A servo's output gear needs a hard stop at each end of its travel. You have a 2.5 mm hole through the 4 mm thick gear, 5.65 mm from the shaft axis, and the stop must stand up from the gear's top face (height 0).

It meets lugs of glass-filled nylon that begin at 0.4. The lugs will get seats curved to suit your part, and each can touch about two thirds of its width. Keep the pressure below 100 MPa. The stalled motor pushes with 550 N; full-speed blows are prevented by the controller.

A collar of 3.3 mm radius with a 0.5 mm fillet at its foot stands round the shaft axis. A fixed bearing boss hangs at 2.7. Nothing may work loose in grease. Make 20,000 a year.

Pressure on the nylon sets the size. A plain 2.5 mm pin would press at about 550 / (2.05 × 1.7) = 160 MPa, so the part gets a head. At 4.5 mm across and 2.45 mm high it meets each lug over 2.05 × 3 mm, about 90 MPa. It ends 0.25 mm below the bearing boss, which therefore also keeps the pin from climbing out. A 0.4 mm chamfer under the head makes room for the collar's fillet, which runs out to 3.8 mm from the shaft axis: the head's seat begins there too, at 5.65 - 1.85 = 3.8 mm. With the 0.3 mm of the shank's lead-in it would begin at 3.7, and the head would ride about 0.01 mm up on the fillet. The chamfer ends where the lugs begin, so it costs no contact.

The shank is 2.47 mm by 3.8 mm and is bonded in with retaining compound; a heavy press would strain the thin metal between the hole and the tooth roots. Shear is 550 / 4.8 = 115 MPa. Bending at the head, 1.4 mm from the load, reaches about 530 MPa if the head's seat gives no help, so I turn it from heat-treated 42CrMo4 bar.

The part in CadQuery (millimetres):

```python
"""Stop pin."""

import cadquery as cq

LEAD_IN = 0.3
BOND_GAP = 0.03
STOP_PIN_D = 2.5
STOP_PIN_L = 3.8
STOP_HEAD_D = 4.5
STOP_HEAD_H = 2.45
STOP_HEAD_CHAMFER = 0.4  # clears the fillet at the collar's foot, and ends where the lugs begin


def stop_pin_outline():
    """The stop pin from its tip up; the head spreads the stall load on the cover's lugs."""
    shank, head = (STOP_PIN_D - BOND_GAP) / 2, STOP_HEAD_D / 2
    return [
        (shank - LEAD_IN, -STOP_PIN_L),
        (shank, LEAD_IN - STOP_PIN_L),
        (shank, 0),
        (head - STOP_HEAD_CHAMFER, 0),
        (head, STOP_HEAD_CHAMFER),
        (head, STOP_HEAD_H),
    ]


result = (
    cq.Workplane("XZ")
    .polyline([(0, -STOP_PIN_L), *stop_pin_outline(), (0, STOP_HEAD_H)])
    .close()
    .revolve(360, (0, 0), (0, 1))
)
```
